The rear half of a low carrier swings 4° each way about a cross axis 80 mm behind the drive axle and 132 mm up, and needs an outer shell that swings with it and clears everything on the front half. From the floor under the axle's middle, the front half's shell ends 4 mm back, the wheel trims are 170 mm across at 100 mm height, a turntable with a 534 mm gear ring and a drive reaching 305 mm to the left, 97 to 199 mm back, rises through the top, and its load plate, which the lift tilts by about half the tail's angle, ends 414 mm back with its underside at 265 mm. The shell follows the chassis (a 564 mm arc, sides at 389 mm that flare to 403 mm round the wheels) from 62 mm up, rests on two posts 280 mm to each side, 252 mm back and 229 mm high, and on side lugs 112 mm back and 80 mm high, leaves the tail free from 160 to 210 mm and below that 300 mm wide for a mask, takes knocks, and is needed 800 times a year.

Clearance under swing decides most sizes. At the top, 111 mm above the hinge, the edge moves 111 × sin 4° = 7.7 mm, so the shell starts 16 mm back and leaves a 12 mm gap. Round each wheel the movement is 6 mm, and an arch of 94 mm radius clears the 85 mm trim by 9 mm.

The top is at 243 mm, but a deck under the load plate is sunk to 233 mm. When the tail rises, the deck reaches 256 mm at the plate's end. The lift tilts the plate 1.9° with it, about a pivot 161 mm ahead of the axle, so the plate's end rises 575 × sin 1.9° = 19 mm to 284 mm and stays 28 mm clear. A top left at 243 mm would reach 266 mm and clear too, so the swing doesn't need the sunk deck; it keeps the heads of the post screws below the top. The 278 mm radius opening clears the gear ring by 11 mm, and a notch at the left passes the turntable's drive.

It is moulded in ABS with a 4 mm wall and 1° of draft. The arches and the band round the tail need slides. The sprue is drilled out, and its hole lies hidden under the plate. Two M6 and two M5 holes are drilled in a jig.

The part in CadQuery (millimetres):

```python
"""Rear cover."""

import math
import cadquery as cq


def sin(a):
    return math.sin(math.radians(a))


def cos(a):
    return math.cos(math.radians(a))


def tan(a):
    return math.tan(math.radians(a))


def polar(r, a, about=(0, 0)):
    return about[0] + r * cos(a), about[1] + r * sin(a)


BODY_R, BODY_X, BODY_CORNER = 564, 389, 100  # plan at the covers' lower edge
CLEARANCE = 30
SKIRT_Z = 62
TOP_Z = 243
DECK_Z = 233
COVER_WALL, COVER_DRAFT, COVER_EDGE = 4, 1, 7
CROWN_Y, CROWN_R = 400, 1070  # the top falls away toward both ends
BROW_Z = 210
DECK_X, DECK_Y, DECK_CORNER, BOW_R = 355, 434, 70, 1450
LIFT_OPENING_R, NOTCH_X, NOTCH_Y = 278, 316, (84, 213)
SPLIT_REAR = 16
FLARE_X, FLARE_R, FLARE_ANGLE = 403, 92, 22  # the cone round each wheel
ARCH_REAR = 94
SIDE_SCREW_Y, SIDE_SCREW_Z = 112, 80
REAR_POSTS = [(280, 252), (-280, 252)]
TAIL_BAND_Y = 338
TAIL_BAND_Z = (160, 210)
TAIL_DROP_X = 150
AXLE_Z = 100
CLEAR = {5: 5.5, 6: 6.6}


def level(z):
    return cq.Workplane("XY", origin=(0, 0, z))


def facing_down(z):
    """The workplane at z that faces the ground; its y runs toward the nose."""
    return cq.Workplane(cq.Plane(origin=(0, 0, z), xDir=(1, 0, 0), normal=(0, 0, -1)))


def symmetric(points):
    return points + [(-x, y) for x, y in points[::-1]]


def with_mirrored(shape):
    return shape.union(shape.mirror("YZ"))


def plan(inset=0):
    """The body seen from above: two arcs about the middle, straight sides, round corners."""
    return (
        cq.Sketch()
        .circle(BODY_R - inset)
        .rect(2 * (BODY_X - inset), 3 * BODY_R, mode="i")
        .vertices()
        .fillet(BODY_CORNER - inset)
    )


def bowed(half_x, half_y, corner, grow=0):
    """The outline of plate and deck: bowed ends, straight sides."""
    return (
        cq.Sketch()
        .rect(2 * (half_x + grow), 3 * half_y)
        .push([(0, BOW_R - half_y)])
        .circle(BOW_R + grow, mode="i")
        .push([(0, half_y - BOW_R)])
        .circle(BOW_R + grow, mode="i")
        .reset()
        .vertices()
        .fillet(corner + grow)
    )


def flank(inset):
    """The body's wall with its draft, as a solid."""
    return (
        level(CLEARANCE)
        .placeSketch(plan(inset - (SKIRT_Z - CLEARANCE) * tan(COVER_DRAFT)))
        .extrude(TOP_Z - CLEARANCE + 5, taper=COVER_DRAFT)
    )


FLARE = cq.Plane(origin=(FLARE_X, 0, AXLE_Z), xDir=(0, 1, 0), normal=(cos(COVER_DRAFT), 0, sin(COVER_DRAFT)))
FLARE_DEPTH = 18


def flare(inset):
    r = FLARE_R + FLARE_DEPTH / tan(FLARE_ANGLE)
    return (
        cq.Workplane(FLARE)
        .workplane(offset=-FLARE_DEPTH - inset / cos(FLARE_ANGLE))
        .moveTo(r, 0)
        .threePointArc((0, r), (-r, 0))
        .lineTo(-r, -AXLE_Z)
        .lineTo(r, -AXLE_Z)
        .close()
        .extrude(FLARE_DEPTH, taper=90 - FLARE_ANGLE)
    )


def crown(inset):
    """The room under the top, which is level in the middle and falls away at both ends."""
    r, z = CROWN_R - inset, TOP_Z - CROWN_R
    rear, front = (CROWN_Y, z), (-CROWN_Y, z)
    rear_end, front_end = polar(r, 79, rear), polar(r, 101, front)
    return (
        cq.Workplane("YZ")
        .moveTo(front_end[0], 0)
        .lineTo(rear_end[0], 0)
        .lineTo(*rear_end)
        .threePointArc(polar(r, 84.5, rear), (CROWN_Y, TOP_Z - inset))
        .lineTo(-CROWN_Y, TOP_Z - inset)
        .threePointArc(polar(r, 95.5, front), front_end)
        .close()
        .extrude(BODY_R, both=True)
    )


def is_shoulder(edge):
    crosswise = edge.geomType() == "LINE" and abs(edge.tangentAt(0).x) > 0.99
    return edge.BoundingBox().zmin > BROW_Z and not crosswise


def cover_skin(inset):
    """Both covers as one solid; with the wall as inset, the room inside them."""
    deck = (
        facing_down(TOP_Z + 1)
        .placeSketch(bowed(DECK_X, DECK_Y, DECK_CORNER, inset))
        .extrude(TOP_Z + 1 - DECK_Z + inset, taper=10)
    )
    one_flare = flare(inset)
    return (
        flank(inset)
        .intersect(crown(inset))
        .edges()
        .filter(is_shoulder)
        .fillet(COVER_EDGE - inset)
        .union(one_flare)
        .union(one_flare.mirror("YZ"))
        .cut(deck)
    )


def lift_opening():
    outline = (
        cq.Sketch()
        .circle(LIFT_OPENING_R)
        .push([(NOTCH_X / 2, -(NOTCH_Y[0] + NOTCH_Y[1]) / 2)])
        .rect(NOTCH_X, NOTCH_Y[1] - NOTCH_Y[0])
        .reset()
        .clean()
        .vertices(">X")
        .fillet(12)
    )
    return facing_down(DECK_Z + 1).placeSketch(outline).extrude(8, taper=3)


def arch(r):
    """Both wheel arches; each opens outward, for its slide."""
    inward = cq.Plane(origin=(FLARE_X + 60, 0, AXLE_Z), xDir=(0, 1, 0), normal=(-1, 0, 0))
    return with_mirrored(cq.Workplane(inward).circle(r + 64 * tan(2)).extrude(86, taper=2))


def rear_half(split):
    far = 2 * BODY_R
    return (
        cq.Workplane("YZ")
        .polyline([
            (split - (TOP_Z - SKIRT_Z) * tan(1), SKIRT_Z),
            (far, SKIRT_Z),
            (far, TOP_Z + 9),
            (split + 9 * tan(1), TOP_Z + 9),
        ])
        .close()
        .extrude(BODY_R, both=True)
    )


def side_screw_holes():
    """The holes for the cover's side screws, square to the flare's slope."""
    point = FLARE.toWorldCoords((SIDE_SCREW_Y, SIDE_SCREW_Z - AXLE_Z, -(SIDE_SCREW_Y - FLARE_R) * tan(FLARE_ANGLE)))
    way = FLARE.zDir * cos(FLARE_ANGLE) + FLARE.xDir * sin(FLARE_ANGLE)
    return with_mirrored(
        cq.Workplane(cq.Plane(origin=point, normal=way)).workplane(offset=2).circle(CLEAR[5] / 2).extrude(-8)
    )


COVER_GATE_Y, SPRUE_HOLE = 300, 8  # the sprue is drilled out; its hole lies under the plate


def tail_opening():
    """The band round the tail, with bevelled edges, and the drop in its middle."""
    band = (
        level(TAIL_BAND_Z[0] - 3)
        .polyline(symmetric([(BODY_X - 12, TAIL_BAND_Y + 8), (BODY_X + 8, TAIL_BAND_Y - 6), (BODY_X + 8, BODY_R + 20)]))
        .close()
        .extrude(TAIL_BAND_Z[1] - TAIL_BAND_Z[0] + 6)
    )
    lower_bevel = level(TAIL_BAND_Z[0] - 3).placeSketch(plan(-6)).extrude(8, taper=68)
    upper_bevel = facing_down(TAIL_BAND_Z[1] + 3).placeSketch(plan(-5)).extrude(8, taper=68)
    drop = (
        cq.Workplane("XZ", origin=(0, BODY_R + 10, 0))
        .polyline(symmetric([(TAIL_DROP_X, SKIRT_Z - 10), (TAIL_DROP_X + 8, TAIL_BAND_Z[0] + 15)]))
        .close()
        .extrude(50, taper=2)
    )
    return band.cut(lower_bevel).cut(upper_bevel).union(drop)


def rear_cover_moulding():
    return (
        cover_skin(0)
        .cut(cover_skin(COVER_WALL))
        .intersect(rear_half(SPLIT_REAR))
        .cut(tail_opening())
        .cut(lift_opening())
        .cut(arch(ARCH_REAR))
    )


post_holes = level(DECK_Z + 2).pushPoints(REAR_POSTS).circle(CLEAR[6] / 2).extrude(-8)
sprue_hole = level(DECK_Z + 2).center(0, COVER_GATE_Y).circle(SPRUE_HOLE / 2).extrude(-8)

result = rear_cover_moulding().cut(side_screw_holes()).cut(post_holes).cut(sprue_hole)
```
